Grippers and a pen holder bolt to the end of our robot through this piece, which also closes the electronics space behind it. Its tool side must follow ISO 9409-1-50-4-M6: Ø63 h8 pilot, Ø31.5 H7 recess, four M6 on Ø50 and a Ø6 H7 pin hole.

Count distances outward from the mouth of the body behind it. The tool face is at 14 mm. The body is Ø89 outside with a Ø66 H7 bore, and its mouth has a 1.4 mm chamfer for an O-ring Ø66 × 1. At radius 39 mm it has six M3 threads from 30° on, and a Ø3 pin at 60° that stands out 2.5 mm. Leads inside come within 2.5 mm of the mouth. Two sockets pass through the body's wall into the bore, at 0° and 180°, and their threads reach to 7 mm from the mouth.

Payload 10 kg, peak torque 54 N m, IP54. The last axis needs a visible zero mark. We build 600 a year.

The standard fixes the tool side, and the body fixes the back. What remains is to join them stiffly and without a leak. I turn the piece from 6061-T6, so that both pilots share an axis, and then drill it.

A Ø89 rim, 6 mm thick, sits on the body. Its six M3 screws are sunk in counterbores. At 2 kN each and friction 0.15 they hold 6 × 2,000 × 0.15 × 0.039 = 70 N m, above the 54 N m peak. The pin sets the angle.

A skirt 6 mm long centres the flange in the bore and backs the O-ring in its chamfer. It ends 1 mm short of the sockets. Inside the skirt the floor stands 2 mm past the mouth, just clear of the leads. That leaves 16 mm of metal under the tool face. The M6 holes, about 12 mm deep with their points, therefore stay blind and let no water in.

A Ø2.5 hole in the rim, 3 mm deep, is the zero mark.

The part in CadQuery (millimetres):

```python
"""Tool flange.

z = 0 is the last joint's seam, 45 mm behind the body's mouth. The tool side looks along -z: the mouth is at z = -45, the tool face at z = -59.
Angles run from x, where the zero mark is, clockwise as one looks at the tool face.
"""

import math
import cadquery as cq

WRIST = 121
J6_SEAM = 62  # the last joint's seam; it and the tool face, WRIST, are measured from the axis before
LEAD_IN = 0.5
PLAY = 0.02  # a side, off the skirt
PIN_D = 3
DOWEL_PLAY = 0.03  # the Ø3 pin's hole is so much wider
PILOT = 2
FLANGE_R, FLANGE_BODY, FLANGE_LID = 44.5, 45, 6
FLANGE_BORE_R = 33
LID_SCREW_R = 39
LID_PILOT = 6
LID_PILOT_WALL = 4
LID_PIN = 2.5
# ISO 9409-1-50-4-M6
TOOL_PILOT_R, TOOL_RECESS_R, TOOL_RECESS = 31.5, 15.75, 6
TOOL_CIRCLE_R, TOOL_PIN = 25, 6
MARK_D, MARK_DEPTH, MARK_LEVEL = 2.5, 3, 47.3  # a small hole in the tool flange's rim, under a socket

TOOL_LEVEL = J6_SEAM - WRIST
LID_LEVEL = -FLANGE_BODY - FLANGE_LID


def drill_point(d):
    return d / 2 / math.tan(math.radians(59))


def cutter(d, depth, tap=0, tap_depth=0):
    """What the tools of one hole take away; depth is to the drill's point."""
    corners = [(0, 0)]
    if tap:
        corners += [(tap / 2, 0), (tap / 2, -tap_depth), (d / 2, -tap_depth)]
    else:
        corners.append((d / 2, 0))
    corners += [(d / 2, drill_point(d) - depth), (0, -depth)]
    return cq.Workplane("XZ").polyline(corners).close().revolve(360, (0, 0), (0, 1)).val()


def tapped(thread, length, pitch):
    d = thread - pitch
    return cutter(d, round(length + 1.7 * pitch + drill_point(d), 1), thread, length)


def reamed(d, length):
    return cutter(d, round(length + 1 + drill_point(d), 1))


def drill(body, places, tool):
    """Cut the tool at each (x, y) place of a workplane, against its normal."""
    plane, points = places
    return (
        body.copyWorkplane(cq.Workplane(plane))
        .pushPoints(points)
        .cutEach(lambda at: tool.moved(at), True)
    )


def circle_of(count, r, start=0):
    """Points on a bolt circle."""
    angles = [math.radians(start + 360 * k / count) for k in range(count)]
    return [(r * math.cos(a), r * math.sin(a)) for a in angles]


def tool_flange_profile():
    tip, hollow_r = LID_PILOT - FLANGE_BODY, FLANGE_BORE_R - LID_PILOT_WALL
    return [
        (0, TOOL_LEVEL + TOOL_RECESS),
        (TOOL_RECESS_R, TOOL_LEVEL + TOOL_RECESS),
        (TOOL_RECESS_R, TOOL_LEVEL),
        (TOOL_PILOT_R, TOOL_LEVEL),
        (TOOL_PILOT_R, LID_LEVEL),
        (FLANGE_R, LID_LEVEL),
        (FLANGE_R, -FLANGE_BODY),
        (FLANGE_BORE_R - PLAY, -FLANGE_BODY),
        (FLANGE_BORE_R - PLAY, tip),
        (hollow_r, tip),
        (hollow_r, PILOT - FLANGE_BODY),
        (0, PILOT - FLANGE_BODY),
    ]


def make_tool_flange():
    # seen from the tool side, local y is -y
    lid_face = cq.Plane((0, 0, LID_LEVEL), (1, 0, 0), (0, 0, -1))
    tool_face = cq.Plane((0, 0, TOOL_LEVEL), (1, 0, 0), (0, 0, -1))
    mouth = cq.Plane((0, 0, -FLANGE_BODY), (1, 0, 0), (0, 0, 1))
    rim = cq.Plane((FLANGE_R, 0, -MARK_LEVEL), (0, 1, 0), (1, 0, 0))

    flange = (
        cq.Workplane("XZ")
        .polyline(tool_flange_profile())
        .close()
        .revolve(360, (0, 0), (0, 1))
    )
    flange = flange.faces("<Z").edges("%CIRCLE").chamfer(LEAD_IN)
    flange = flange.faces(">Z").edges("%CIRCLE").edges(cq.selectors.RadiusNthSelector(-1)).chamfer(LEAD_IN)
    flange = flange.edges("%CIRCLE").edges(cq.selectors.RadiusNthSelector(-1)).edges("<Z").chamfer(1.5)

    # lid screws, M3
    flange = (
        flange.copyWorkplane(cq.Workplane(lid_face))
        .pushPoints(circle_of(6, LID_SCREW_R, 30))
        .cboreHole(3.4, 6.2, 3.4)
    )
    flange = drill(flange, (rim, [(0, 0)]), cutter(MARK_D, MARK_DEPTH))
    flange = drill(flange, (tool_face, circle_of(4, TOOL_CIRCLE_R, 45)), tapped(6, 9, 1))
    flange = drill(flange, (tool_face, [(0, -TOOL_CIRCLE_R)]), reamed(TOOL_PIN, 6))
    flange = drill(flange, (mouth, circle_of(1, LID_SCREW_R, 60)), reamed(PIN_D + DOWEL_PLAY, LID_PIN + 0.5))
    return flange


result = make_tool_flange()
```
